Twelve coils stand in a ring at the rear of a small motor's stator, and this piece joins them into three phases and brings those out to three lead wires. Taking the motor's axis as datum, each coil ends in two 0.5 mm pins, 15 mm out and 1.2 mm to either side of the coil's centre line; the coils are 30° apart, the first at 15° from the outlet direction. A rotor with a 19 mm bearing must pass through the middle, and a housing of 32.4 mm bore slides over the outside, with a 5 mm wide slot toward the outlet and its outer flat at 19 mm. The wires, 1.4 mm over their insulation, are soldered beyond that flat. Each phase is four coils in series, and the three are joined in star and fed by a 200 V class inverter. Each phase carries 1.1 A, 3.3 A at peak, and the whole is potted in resin. Yearly need: 20,000.

Phases that cross each other round a full ring call for insulated layers, so this is an etched multilayer FR4 board, 1 mm thick, rather than bent wires.

The ring is 31.9 mm outside, which leaves 0.25 mm a side in the housing. Its 20.2 mm bore clears the bearing by 0.6 mm a side, so resin can cover the inner edge. Twenty-four holes of 0.7 mm take the 0.5 mm pins, with about 0.5 mm of board outside them.

A tab carries the phases out. Its neck is 3.4 mm wide, to pass the 5 mm slot with resin round it. Beyond the flat it widens to 10.4 mm, where three 1.2 mm holes stand 3.6 mm apart, far enough for 1.4 mm wires side by side. The slot must be open toward the stator, since the head is wider than the slot. The tab's outer corners are rounded to 0.5 mm.

The part in build123d (millimetres):

```python
"""Connection board."""

from math import cos, radians, sin
from build123d import *

TEETH = 12
TOOTH_ANGLES = [(k + 0.5) * 360 / TEETH for k in range(TEETH)]
TERMINAL_X = 15
TERMINAL_Y = 1.2
TERMINAL_HOLE = 0.7
RING_BOARD_D, RING_BOARD_BORE, RING_BOARD_T = 31.9, 20.2, 1
TAB_NECK, TAB_HEAD = (19.6, 3.4), (21.4, 24, 10.4)  # the board's tab reaches out through the housing's slot: where its neck ends and its width; its head's span and width
PHASE_PADS, PHASE_HOLE = [(22.6, k * 3.6) for k in (-1, 0, 1)], 1.2


def polar(r, angle):
    return r * cos(radians(angle)), r * sin(radians(angle))


def on_circle(pcd, angles, z=0):
    """Places on a pitch circle, each with its X pointing outward."""
    return [Location((*polar(pcd / 2, a), z), (0, 0, a)) for a in angles]


def terminal_places(z):
    return [Location((TERMINAL_X, s * TERMINAL_Y, z)) for s in (-1, 1)]


def ring_board_outline():
    """A ring with a tab, whose head takes the three phase wires outside the housing."""
    (neck_end, neck), (head_from, head_to, head) = TAB_NECK, TAB_HEAD
    with BuildSketch(mode=Mode.PRIVATE) as outline:
        Polygon((0, 0), (head_to, 0), (head_to, head / 2), (head_from, head / 2), (neck_end, neck / 2), (0, neck / 2), align=None)
        mirror(about=Plane.XZ)
        Circle(RING_BOARD_D / 2)
        fillet([v for v in outline.vertices() if abs(v.Y) > 1], 0.5)
        Circle(RING_BOARD_BORE / 2, mode=Mode.SUBTRACT)
    return outline.sketch


with BuildPart() as board:
    with BuildSketch():
        add(ring_board_outline())
        with Locations(*[tooth * pin for tooth in on_circle(0, TOOTH_ANGLES) for pin in terminal_places(0)]):
            Circle(TERMINAL_HOLE / 2, mode=Mode.SUBTRACT)
        with Locations(*PHASE_PADS):
            Circle(PHASE_HOLE / 2, mode=Mode.SUBTRACT)
    extrude(amount=RING_BOARD_T)

result = board.part
```
